One piece must carry the left tilt bearing of a drone's camera cradle and the servo that drives it. Origin: the tilt axis at the piece's inner face; y up, depth outward.

- It stands between two plates 30 mm apart, whose M3 screws enter sideways at y −9 and 12, depth 3, and at y 38, depth 9.
- The bearing is 10 mm outside and 4 wide, with a flange on the inner face.
- The servo case, 40.4 × 20 mm, stands upright, centred at y 48.5, and passes through towards the cradle. Its ears lie on the outer face, with screws at x ±5, y 23.8 and 73.3. It must slide slightly to tension a belt.
- A 4 mm stop pin at y 13.5 takes 111 N sideways.

A hard landing adds 16 N at the bearing. We make 200 a year.

Bearing and servo share one milled piece of 6061-T6, so the belt's centre distance depends on a single part.

The body is a plate 30 mm wide and 6 mm thick, from y −13 to 79. At 6 mm, the edge threads at depth 3 lie in mid-thickness. The bearing bore is 9.99 mm for a light press, with a lead-in on both faces.

The servo window is 41.8 × 20.6 mm. The extra 1.4 mm of height lets the servo slide up to tension the belt. Its four screws go into M3 threads in the frame, so no nuts are needed behind it.

The upper side screws lie at depth 9, outside the 6 mm plate. Two cheeks, 12 mm high and 13 mm deep, reach out beside the servo case to meet them. The window leaves each 4.7 mm thick, enough for a short M3 thread.

The stop pin is pressed into a 3.98 mm hole, with 6.5 mm of metal between it and the bearing bore.

The part in CadQuery (millimetres):

```python
"""Servo frame."""

import math
import cadquery as cq

PLATE = 1.9
M3 = 3
LEAD_IN = 0.3
TAPPED = 8.5  # depth of a blind M3 thread
ARM_Z = 387
HUB_GAP = 30
LOWER_Z = ARM_Z - HUB_GAP / 2 - PLATE
RAIL_Z = LOWER_Z - 11.5
ROLL_Z = RAIL_Z - 202.5
YOKE_GAP = 30
YOKE_SCREW_R = 131
YOKE_STEP = 25.4
ROLL_STOP_ANGLE = 67
YOKE_ANGLES = sorted(s * a for s in (-1, 1) for a in (0.5 * YOKE_STEP, 1.5 * YOKE_STEP, ROLL_STOP_ANGLE, 3.5 * YOKE_STEP))
SERVO_L = 40.4
SERVO_W = 20
SERVO_AXIS = 10.1
SERVO_MID = SERVO_AXIS - SERVO_L / 2
SERVO_HOLES = [(SERVO_MID + x, y) for x in (-24.75, 24.75) for y in (-5, 5)]
TILT_Z = ROLL_Z - 35.5
STOP_PIN = (4, 14)
STOP_PIN_R = 13.5
BLOCK_X = 122
BLOCK_T = 6
BLOCK_SCREWS = (-9, 12)
BLOCK_FOOT = -13
FRAME_TOP = 79
CHEEK_L, CHEEK_T = 12, 13
TILT_BEARING = (5, 10, 4, 6.6)
TILT_SEAT = TILT_BEARING[1] - 0.01
BELT_CENTRES = 38.42


def polar(r, angle):
    return r * math.cos(math.radians(angle)), r * math.sin(math.radians(angle))


def on_arc(r, angle):
    """A point at radius r, by its angle from the top."""
    return polar(r, 90 - angle)


YOKE_HOLES = [on_arc(YOKE_SCREW_R, a) for a in YOKE_ANGLES]


def servo_window(plane, depth):
    """The opening for a standard servo, its output at the origin."""
    return (
        cq.Workplane(plane)
        .moveTo(SERVO_MID, 0)
        .rect(SERVO_L + 1.4, SERVO_W + 0.6)
        .extrude(-depth)
        .edges("|Z")
        .fillet(1.7)
    )


def pivot_block(top):
    """Stands between the two plates; the tilt axis is z, the inner face z = 0, and depth runs along -z."""
    block = (
        cq.Workplane("XY")
        .moveTo(0, (BLOCK_FOOT + top) / 2)
        .rect(YOKE_GAP, top - BLOCK_FOOT)
        .extrude(-BLOCK_T)
        .edges("|Z")
        .fillet(1)
    )
    seat = cq.Workplane("XY").circle(TILT_SEAT / 2).extrude(-BLOCK_T)
    block = block.cut(seat).edges(cq.selectors.RadiusNthSelector(-1)).chamfer(LEAD_IN)
    for s in (-1, 1):
        screws = (
            cq.Workplane("YZ", origin=(s * YOKE_GAP / 2, 0, 0))
            .pushPoints([(y, -BLOCK_T / 2) for y in BLOCK_SCREWS])
            .circle(M3 / 2)
            .extrude(-s * TAPPED)
        )
        block = block.cut(screws)
    return block


CHEEK_SCREW = (YOKE_HOLES[0][1] + ROLL_Z - TILT_Z, YOKE_HOLES[0][0] + BLOCK_X)

cheeks = cq.Workplane("XY", origin=(0, CHEEK_SCREW[0], -CHEEK_T)).box(
    YOKE_GAP, CHEEK_L, CHEEK_T, centered=(True, True, False)
)
servo_plane = cq.Plane(origin=(0, BELT_CENTRES, 0), xDir=(0, -1, 0), normal=(0, 0, 1))
servo_screws = cq.Workplane(servo_plane).pushPoints(SERVO_HOLES).circle(M3 / 2).extrude(-CHEEK_T)
cheek_screw = cq.Workplane("YZ").center(*CHEEK_SCREW).circle(M3 / 2).extrude(YOKE_GAP, both=True)
stop_pin = cq.Workplane("XY").center(0, STOP_PIN_R).circle(STOP_PIN[0] / 2 - 0.01).extrude(-BLOCK_T)

result = (
    pivot_block(FRAME_TOP)
    .union(cheeks)
    .cut(servo_window(servo_plane, CHEEK_T))
    .cut(servo_screws)
    .cut(cheek_screw)
    .cut(stop_pin)
)
```
